On a welding cart a wire feeder swivels on a post. The post stands on a rack of 3 mm sheet, and the feeder's tray is 3 mm sheet too. Each sheet needs a stiffener on its underside.

- Datum: the swivel axis. A 40 mm round steel spigot passes through on that axis and is welded in.
- 16 mm stop pins are welded in 66 mm from the axis. The tray has one at 180°; the rack has two, at 112.3° and 247.7°.
- Loads: a tilting moment of 90 N m from the spigot, and 1.3 kN sideways on a stop pin, up to 27 mm from its root.
- Room: the rack is 254 mm wide inside and the tray 214 mm. Nuts under the tray begin 84 mm from the axis at 90° and 89 mm at 270°.
- One design should serve both places.
- 600 a year.

Left alone, 3 mm sheet would take the spigot's 90 N m round a 40 mm hole and flex there. An 8 mm plate spreads that moment over 170 × 160 mm and gives the pins a deep root to be welded into.

The width comes from the tray's nuts: at 80 mm from the axis the edge clears the nearest by 4 mm. The length leaves about 11 mm of steel outside the pin at 180°, and the width leaves as much outside the other two.

All three pin holes are in every plate. The tray uses one of them and the rack two, so one drawing covers both places, and the unused holes cost only a few seconds of cutting. The centre hole is 40.2 mm and the pin holes are 16.4 mm, which lets the parts drop in before welding.

The plate is flat S235, laser cut, with 10 mm corners. It needs no machining, because the welds and not the holes' fit carry the load.

CAD program (CadQuery, mm):

```python
"""Post plate."""

import math
import cadquery as cq


def polar(radius, angle):
    return (radius * math.cos(math.radians(angle)), radius * math.sin(math.radians(angle)))


POST_PLATE = (170, 160, 8)  # welded under rack and tray, it spreads the feeder's moment
POST_SPIGOT = 40
SWIVEL = 45
STOP_R = 66
STOP_PIN = (16, 54)
BUFFER_D = 36
STOP_ANGLE = SWIVEL + 2 * math.degrees(math.asin((BUFFER_D + STOP_PIN[0]) / 4 / STOP_R))
STOP_SPOTS = [polar(STOP_R, 180 + a) for a in (0, -STOP_ANGLE, STOP_ANGLE)]  # the tray's, then the rack's two

length, wide, t = POST_PLATE
plate = (
    cq.Workplane("XY")
    .box(length, wide, t, centered=(True, True, False))
    .edges("|Z")
    .fillet(10)
    .faces(">Z")
    .workplane(origin=(0, 0, t))
    .hole(POST_SPIGOT + 0.2)
    .pushPoints(STOP_SPOTS)
    .hole(STOP_PIN[0] + 0.4)
)

result = plate
```
